This is the tube that carries a servo motor's stator and joins its two end shields, 222 mm apart. Measure from the rear face, on the axis, with x to the right as seen from the front and y up.

- Steel stator core: 128.22 mm diameter at 20 °C, from 91 to 201 mm, fitted from the front. Hold it against 30 N m at 120 °C.
- Shield registers: 126 mm rear, 130 mm front, each 8 mm long with an O-ring.
- Each shield: four M5 screws, the first at (39, 61.5), the rest 90° apart; a 6 mm pin at (39, −61.5).
- Top face, 70.5 mm above the axis: two 26 mm square connector bases at x = 25 and −25, 25.5 and 31.5 mm from the rear. Each needs a 16 mm cable passage and four M3 screws on a 20 mm square.
- Mounting bolts ahead of the front face, on a 165 mm circle at 45°: keep 10 mm radius clear behind each.
- An M4 earth screw inside, reachable from the open rear.

Width limit 160 mm. Spray-proof; sheds motor heat. 5,000 a year.

The section is constant apart from its bores, so I extrude it in 6063-T6, saw it and machine it. A 141 mm square with recessed corners clears the mounting bolts. The shoulders beside the recesses hold the M5 threads outside the registers, with 5.3 mm of metal to the front bore.

The stator seat is 128 mm, giving 0.22 mm of interference. About 0.07 mm remains at 120 °C, enough for the torque without a key. The thinnest wall there is 6.5 mm, and cold hoop stress stays near 120 MPa.

The bore steps from 126 to 128 to 130 mm. The core enters through the larger front register and stops on the 1 mm shoulder at 91 mm.

The M3 holes are drilled 6.7 mm deep and stay blind, so they open no leak path. The earth seat leans 45° toward the rear opening, in line with a straight screwdriver. Connector seats and joint faces stay unpainted.

The part in build123d (millimetres):

```python
"""Housing. z = 0 is its rear face, and z points to the front, with y up.

STACK_Z, EARTH_Z and the second numbers in RECEPTACLES are measured from the rear shield's outer face, SHIELD_T (10 mm) behind that.
"""

from math import cos, radians, sin, sqrt, tan
from build123d import *

BODY = 141
FLAT_W = 94
EDGE_CHAMFER = 4
RECESS_CHAMFER = 6
SHIELD_T = 10
HOUSING_L, SEAM_CHAMFER = 222, 0.4
TIE_AT = (39, 61.5)  # four screws in a pinwheel tie each shield to the housing
PIN_AT = (TIE_AT[0], -TIE_AT[1])  # a spring pin clocks each shield
PIN_D = 6
PIN_L = 16
PIN_OUT = 4
REAR_REGISTER = 126
FRONT_REGISTER = 130
REGISTER_L = 8
STATOR_D = 128
STACK_Z = 101
EARTH_R, EARTH_ANGLE, EARTH_Z, EARTH_LEAN, EARTH_SEAT_D = 66.6, 30, 30, 45, 10
RELIEF_W = 2
RECEPTACLES = POWER_AT, SIGNAL_AT = (25, 35.5), (-25, 41.5)
BASE_SCREWS = 20
LEAD_HOLE_D, LEAD_HOLE_DEPTH = 16, 19
TIE_TAP = (5, 0.8, 13, 15)
EARTH_TAP = (4, 0.7, 8.5, 10)
BASE_TAP = (3, 0.5, 5.8, 6.7)
UP = (Align.CENTER, Align.CENTER, Align.MIN)
DOWN = (Align.CENTER, Align.CENTER, Align.MAX)


def turned(point, angle):
    c, s = cos(radians(angle)), sin(radians(angle))
    return point[0] * c - point[1] * s, point[0] * s + point[1] * c, *point[2:]


def four(point):
    return [turned(point, a) for a in range(0, 360, 90)]


TIES = four(TIE_AT)
EARTH_SEAT = Rot(0, 0, EARTH_ANGLE) * Location((EARTH_R, 0, EARTH_Z), (0, -90 - EARTH_LEAN, 0))  # z toward the driver, x along the lug


def outline(points, plane=Plane.XY):
    """A closed outline; a third number rounds that corner."""
    with BuildSketch(plane) as sketch:
        with BuildLine():
            Polyline(*[p[:2] for p in points], close=True)
        make_face()
        for radius in sorted({p[2] for p in points if len(p) > 2}):
            corners = [Vector(p[:2]) for p in points if p[2:] == (radius,)]
            fillet([v for v in sketch.vertices() if any((Vector(v) - c).length < 1e-4 for c in corners)], radius)
    return sketch.sketch


def section(points):
    """Half a section (radius, z), to be revolved."""
    return outline(points, Plane.XZ)


def cross(inset=0.0):
    """The body's outline: a square with four recessed corners."""
    a, b, lean = BODY / 2 - inset, FLAT_W / 2 - inset, inset * (2 - sqrt(2))
    edge, floor = EDGE_CHAMFER - lean, RECESS_CHAMFER + lean
    quarter = [(a, b - edge), (a - edge, b), (b + floor, b), (b, b + floor), (b, a - edge), (b - edge, a)]
    return [turned(p, angle) for angle in range(0, 360, 90) for p in quarter]


def drilled(d, depth, point=140):
    """A blind hole from z = 0 downward, with the drill's point."""
    with BuildPart() as hole:
        revolve(section([(0, 0), (d / 2, 0), (d / 2, -depth), (0, -depth - d / 2 / tan(radians(point / 2)))]), Axis.Z)
    return hole.part


def tapped(d, pitch, thread, depth):
    with BuildPart() as hole:
        add(drilled(round(d - pitch, 1), depth))
        Cylinder(d / 2, thread, align=DOWN)
    return hole.part


HOUSING_OUTLINE = [(*p, 1) for p in cross()]
STATOR_SEAT = (STACK_Z - SHIELD_T, HOUSING_L - REGISTER_L - 2)


def base_screws(at):
    return [(at[0] + x, at[1] + z) for x, z in four((BASE_SCREWS / 2, BASE_SCREWS / 2))]


def housing_bore():
    rear, seat, front = REAR_REGISTER / 2, STATOR_D / 2, FRONT_REGISTER / 2
    start, end = STATOR_SEAT
    return [(rear + 0.6, 0), (rear, 1.5), (rear, start), (seat + 0.3, start), (seat + 0.3, start + 1), (seat, start + RELIEF_W),
            (seat, end - 2), (front, end), (front, HOUSING_L - 1.5), (front + 0.6, HOUSING_L)]


with BuildPart() as housing:
    extrude(outline(HOUSING_OUTLINE), HOUSING_L)
    chamfer(housing.edges().group_by(Axis.Z)[0], SEAM_CHAMFER)
    for z, turn in ((0, 180), (HOUSING_L, 0)):
        with Locations(*[Location((*p, z), (turn, 0, 0)) for p in TIES]):
            add(tapped(*TIE_TAP), mode=Mode.SUBTRACT)
        with Locations(Location((*PIN_AT, z), (turn, 0, 0))):
            add(drilled(PIN_D, PIN_L - PIN_OUT), mode=Mode.SUBTRACT)
    with Locations(Pos(0, 0, -SHIELD_T) * EARTH_SEAT):
        Cylinder(EARTH_SEAT_D / 2, 2 * EARTH_SEAT_D, align=UP, mode=Mode.SUBTRACT)
        add(tapped(*EARTH_TAP), mode=Mode.SUBTRACT)
    revolve(section([(0, 0), *housing_bore(), (0, HOUSING_L)]), Axis.Z, mode=Mode.SUBTRACT)
    for at in RECEPTACLES:  # the seats of the bases stay unpainted, which earths the shells
        with Locations(Location((at[0], BODY / 2, at[1] - SHIELD_T), (-90, 0, 0))):
            CounterSinkHole(LEAD_HOLE_D / 2, LEAD_HOLE_D / 2 + 0.3, LEAD_HOLE_DEPTH, 90)
        with Locations(*[Location((x, BODY / 2, z - SHIELD_T), (-90, 0, 0)) for x, z in base_screws(at)]):
            add(tapped(*BASE_TAP), mode=Mode.SUBTRACT)

result = housing.part
```
